This is the hinge pin at the root of a wooden claw's jaw. It turns with the jaw through 36 degrees.

The stack is symmetrical. Distances are from its middle, on each side:
- Jaw plate, 1.9 to 4.9 mm, with a 6.5 x 3 mm mortise that grips the pin.
- Fixed bracket, 5.2 to 8.2 mm, with a round hole. A round bush, 3 mm long with a 6.4 x 3 mm slot, sits on the pin and turns in that hole.
- Outside the bracket, a retaining hexagon, 3 mm thick with a 4.5 x 3 mm mortise, is pressed onto the pin's end. It must stay 0.5 mm off the bracket.

Loads: up to 75 N into each bracket in a hard squeeze. A 12 N sideways knock at the jaw's tip, 115 mm away, should also be checked.

Assembly is by hand without glue. Quantity: 4,500 a year.

The slots are flat and the bushes supply the round surface, so the pin can be a flat strip, laser-cut from 3 mm sheet. Plywood is the first choice, but it is too weak here, so the sheet is aluminium.

Its body is 6.5 mm wide and 17.4 mm long, ending 8.7 mm from the middle on each side. There it steps down to 4.5 mm for the last 3 mm. The hexagon stops against that shoulder, 0.5 mm clear of the bracket however hard it is pressed. The pin is 23.4 mm long overall, flush with the hexagons, and its ends have lead-ins.

In a hard squeeze the shear is 75/(6.5 × 3) = 3.8 MPa, just within the 4 MPa that I allow in plywood. The sideways knock is worse: with the bushes 12.8 mm apart, 12 × 115/12.8 = 108 N, or 5.5 MPa. In plywood the pin would miss that case by 1.5 MPa, or 38%. The slots fix its section, so I choose a stronger material: 3 mm aluminium sheet, 5754-H22, deburred so that its edges don't shave the mortises. The knock also bends the pin, at worst across its thin side. From the middle of the jaw plate to that of the bush is 3 mm, which gives 108 × 3/(6.5 × 3²/6) = 33 MPa; this aluminium yields at about 130 MPa. In shear it yields at about 0.58 × 130 = 75 MPa, so it carries the 5.5 MPa easily.

Plywood sold as 3 mm measures 2.7 to 3.3 mm, but the aluminium stays at 3. I ask the designers of the jaw plate, the bush and the hexagon to keep their slots for this pin 3 mm wide in every batch.

The model, in CadQuery:

```python
"""Root pin."""

import cadquery as cq

SHEET = 3  # plywood of the pieces on the pin; its lengths follow it
PIN_SHEET = 3  # aluminium 5754-H22: a sideways knock would overload plywood in shear
PLAY = 0.3  # between pieces that slide
SIDE_PLAY = 0.4  # on each side of a link
END_PLAY = SIDE_PLAY + 0.1  # under each hexagon of a pivot, so that none rubs on its plate
LEAD = 0.6  # lead-in on tenons, keys and notches
GAP = SHEET + 2 * SIDE_PLAY  # between the two plates of a jaw or a stem pair
PAIR = (GAP + SHEET) / 2
PIN_W = 4.5
PIN_BODY_W = 6.5  # between the hexagons the pin is wider
BRACKET_Y = PAIR + SHEET + PLAY
ROOT_PIN_L = 2 * (BRACKET_Y + 1.5 * SHEET + END_PLAY)


def mirrored(half):
    """A closed outline from its right half, which is given from bottom to top."""
    return [*half, *[(-x, y) for x, y in reversed(half) if x]]


def tenon(width, length=SHEET):
    """Stands on the origin along +y, with a lead-in at its end."""
    half = [(width / 2, 0), (width / 2, length - LEAD), (width / 2 - LEAD / 2, length)]
    return cq.Workplane("XY").polyline(mirrored(half)).close().extrude(PIN_SHEET)


length = ROOT_PIN_L

half_pin = tenon(PIN_BODY_W, length / 2 - SHEET).union(tenon(PIN_W, length / 2))
pin = half_pin.union(half_pin.rotate((0, 0, 0), (0, 0, 1), 180))

result = pin
```
